Two upper layers of a 57 mm puzzle cube must be held still while the lowest turns beneath them with up to 0.12 N m. The holder swings down from the rear. Measured from its axis, the cube's centre line is 68 mm ahead and, in the closed position, the cube reaches from 50 mm below to 7 mm above, with the turning layer's top 31 mm below. Closed means 3° above level. A bracket 57 mm wide stands between the pivots: on its left an M6x16 bolt runs in it, on its right a servo with a horn 5.5 mm thick, hub 13 mm, and a threaded M3 hole 24 mm from the axis; one servo screw, 14.25 mm ahead of the axis and 5 mm below it, lies behind the holder. A camera carrier slides on to the front by a dovetail, 32 mm wide at the root, 37 at the crown and 3 high. Its 16 mm ribbon runs to the rear. Ten a year.

The cover is an open frame, because only the cube's sides need holding and a roof would add weight to the swing. It is printed in PETG on its top, 70 mm wide.

The 58.5 mm pocket is cut 3° out of line with the frame, so it is square to the cube when closed. Side walls of 5.75 mm reach 30.5 mm below the axis and end just under 3 mm above the turning layer. Lead-ins of 2.5 x 5 mm catch a cube that sits askew, and the rear wall is raked by 6 mm so that it swings past the cube.

The horn lies in a seat of its own outline in the right wall, which takes the torque. One screw through a boss holds it in. On the left a boss makes room for an M6 insert 8 mm long. A 6.5 mm hole gives access to the hidden servo screw with the cover 57° open.

Two rails along the top flank the ribbon, and slots of 17 x 1.8 mm lead it through both end walls.

The model, in CadQuery:

```python
"""Cover."""

from math import radians, sin, tan
import cadquery as cq

M3_CLEAR = 3.4
M6_INSERT = (8, 8)
SLIP = 0.2
POCKET = 58.5
SERVO_HOLE_X, SERVO_HOLE_Y = (-14.25, 34.25), 5
HORN_HUB = 13
HORN_HOLES, HORN_TIP, HORN_TAIL, HORN_CLAMP_X = (20, 24), 7, (10.3, 9), -7.3
COVER_Y = 68
COVER_OPEN = 57
COVER_SHUT = 3
COVER_EDGE = 1
COVER_WIDTH, COVER_TOP, COVER_SKIRT, COVER_END_SKIRT = 70, 14, -30.5, -20
COVER_FRONT, COVER_BACK, COVER_WALL = 101, -16, 4
COVER_OUTLINE = ((COVER_FRONT, COVER_TOP), (-10, COVER_TOP), (COVER_BACK, 8), (COVER_BACK, -10), (-5, -19), (18, COVER_SKIRT), (84, COVER_SKIRT), (91, COVER_END_SKIRT), (COVER_FRONT, COVER_END_SKIRT))
REAR_WALL_RAKE, LEAD_IN = 6, (2.5, 5)
RAIL_WIDTH, RAIL_THICK = 5.5, 3
RIBBON_WAY = (17, 1.8)
RIBBON_V = 11.9
HORN_BOSS, ACCESS_D = (15, 9, 4.5), 6.5
PIVOT_BOSS = (16, 2.5)
DOVETAIL, DOVETAIL_TOP = (32, 37, 3), 9
TONGUE_WIDTH = 16
TONGUE_GAP = 1
BARB = 0.8
BARB_V = -16.5
BARB_LEAD, BARB_HOLD = 40, 60
SIDES = (-1, 1)
COVER_SIDE = cq.Plane((0, 0, 0), (0, -1, 0), (-1, 0, 0))


def span(x, y, z):
    """A block between the given limits."""
    return (
        cq.Workplane()
        .box(abs(x[1] - x[0]), abs(y[1] - y[0]), abs(z[1] - z[0]), centered=False)
        .translate((min(x), min(y), min(z)))
    )


def horn_outline(grow):
    tail = HORN_TAIL[0] + grow
    return (
        cq.Sketch()
        .circle(HORN_HUB / 2 + grow)
        .polygon([(0, -5 - grow), (HORN_HOLES[1], -HORN_TIP / 2 - grow), (HORN_HOLES[1], HORN_TIP / 2 + grow), (0, 5 + grow), (0, -5 - grow)])
        .push([(HORN_HOLES[1], 0)])
        .circle(HORN_TIP / 2 + grow)
        .reset()
        .push([(-tail / 2, 0)])
        .rect(tail, HORN_TAIL[1] + 2 * grow)
        .reset()
        .clean()
    )


def dovetail(grow):
    """The rail on the cover's front wall, which ends in a slope at its top."""
    root, crown, high = DOVETAIL[0] / 2 + grow, DOVETAIL[1] / 2 + 2 * grow, DOVETAIL[2] + grow
    slope = (
        cq.Workplane(COVER_SIDE)
        .polyline([(COVER_FRONT, DOVETAIL_TOP), (COVER_FRONT + high, DOVETAIL_TOP - high), (COVER_FRONT + high, DOVETAIL_TOP)])
        .close()
        .extrude(crown, both=True)
    )
    return (
        cq.Workplane("XY", origin=(0, 0, COVER_END_SKIRT))
        .polyline([(-root, -COVER_FRONT), (-crown, -COVER_FRONT - high), (crown, -COVER_FRONT - high), (root, -COVER_FRONT)])
        .close()
        .extrude(DOVETAIL_TOP - COVER_END_SKIRT)
        .cut(slope)
    )


def barb():
    """Section of the camera holder's barb and of its notch in the rail: it goes on with about 10 N, and lets go at about 13 N."""
    tip, high = COVER_FRONT + DOVETAIL[2] - BARB, BARB + SLIP
    return (
        cq.Workplane(COVER_SIDE)
        .polyline([(tip + high, BARB_V - high / tan(radians(BARB_LEAD)) - 0.4), (tip + high, BARB_V + high / tan(radians(BARB_HOLD)) + 0.4), (tip, BARB_V + 0.4), (tip, BARB_V - 0.4)])
        .close()
    )


PIVOT_BOSS_X = -COVER_WIDTH / 2 - PIVOT_BOSS[1]

half, inner = COVER_WIDTH / 2, POCKET / 2
front, rear = COVER_Y + inner, COVER_Y - inner
horn_side = cq.Plane((half, 0, 0), (0, -1, 0), (-1, 0, 0))

cover = (
    cq.Workplane(COVER_SIDE)
    .polyline(COVER_OUTLINE)
    .close()
    .extrude(half, both=True)
    .edges("|X")
    .edges(cq.selectors.BoxSelector((-half, -20, COVER_SKIRT - 1), (half, -COVER_BACK + 1, COVER_TOP - 1)))
    .fillet(8)
    .faces("|X")
    .edges()
    .chamfer(COVER_EDGE)
)

# pocket for the cube, square to it when shut; the rear wall is raked so that it swings clear
above, below, mouth = COVER_TOP + 10, COVER_SKIRT - 5, COVER_END_SKIRT + COVER_FRONT * sin(radians(COVER_SHUT))
pocket = (
    cq.Workplane(COVER_SIDE)
    .polyline([
        (front, above), (rear, above), (rear, 0), (rear - REAR_WALL_RAKE, COVER_END_SKIRT),
        (rear - REAR_WALL_RAKE - COVER_WALL, COVER_END_SKIRT), (rear - COVER_WALL, 0), (rear - COVER_WALL, above),
        (COVER_BACK - 5, above), (COVER_BACK - 5, below), (front + LEAD_IN[0], below), (front + LEAD_IN[0], mouth), (front, mouth + LEAD_IN[1]),
    ])
    .close()
    .extrude(inner, both=True)
    .rotate((0, 0, 0), (1, 0, 0), COVER_SHUT)
)
lead_in = (
    cq.Workplane("XZ")
    .polyline([(-inner - LEAD_IN[0], COVER_SKIRT), (inner + LEAD_IN[0], COVER_SKIRT), (inner, COVER_SKIRT + LEAD_IN[1]), (-inner, COVER_SKIRT + LEAD_IN[1])])
    .close()
    .extrude(COVER_FRONT)
)
cover = cover.cut(pocket).cut(lead_in)

# rails beside the camera's ribbon, and its way through both end walls
for i in SIDES:
    cover = cover.union(span((i * RIBBON_WAY[0] / 2, i * (RIBBON_WAY[0] / 2 + RAIL_WIDTH)), (-COVER_FRONT, -rear), (COVER_TOP - RAIL_THICK, COVER_TOP)))
cover = cover.cut(span((-RIBBON_WAY[0] / 2, RIBBON_WAY[0] / 2), (-COVER_FRONT, 0), (RIBBON_V - RIBBON_WAY[1] / 2, RIBBON_V + RIBBON_WAY[1] / 2)))
cover = cover.union(dovetail(0))
cover = cover.cut(barb().extrude(TONGUE_WIDTH / 2 + TONGUE_GAP, both=True))

# seat of the horn, with room for its clamp screw, and the boss that takes the horn's tip
cover = cover.cut(cq.Workplane(horn_side).placeSketch(horn_outline(SLIP)).extrude(half - inner))
cover = cover.cut(span((inner, half), (-HORN_CLAMP_X - 2.8, HORN_TAIL[0] + SLIP), (-HORN_TAIL[1] / 2 - 3, 0)))
cover = cover.union(
    cq.Workplane(obj=cq.Solid.makeCone(HORN_BOSS[0] / 2, HORN_BOSS[1] / 2, HORN_BOSS[2], cq.Vector(half, -HORN_HOLES[1], 0), cq.Vector(1, 0, 0)))
)
cover = cover.cut(cq.Workplane("YZ", origin=(half, -HORN_HOLES[1], 0)).circle(M3_CLEAR / 2).extrude(HORN_BOSS[2]))

# way in for the servo's front screw
cover = cover.cut(
    cq.Workplane("YZ", origin=(inner, SERVO_HOLE_X[0], -SERVO_HOLE_Y))
    .circle(ACCESS_D / 2)
    .extrude(half - inner)
    .rotate((0, 0, 0), (1, 0, 0), COVER_OPEN)
)

# boss for the M6 insert of the left pivot
cover = cover.union(
    cq.Workplane(obj=cq.Solid.makeCone(PIVOT_BOSS[0] / 2 + PIVOT_BOSS[1], PIVOT_BOSS[0] / 2, PIVOT_BOSS[1], cq.Vector(-half, 0, 0), cq.Vector(-1, 0, 0)))
)
cover = cover.cut(cq.Workplane("YZ", origin=(PIVOT_BOSS_X, 0, 0)).circle(M6_INSERT[0] / 2).extrude(-PIVOT_BOSS_X - inner))
cover = cover.cut(
    cq.Workplane(obj=cq.Solid.makeCone(M6_INSERT[0] / 2 + 0.5, M6_INSERT[0] / 2 - 0.5, 1, cq.Vector(PIVOT_BOSS_X, 0, 0), cq.Vector(1, 0, 0)))
)

result = cover
```
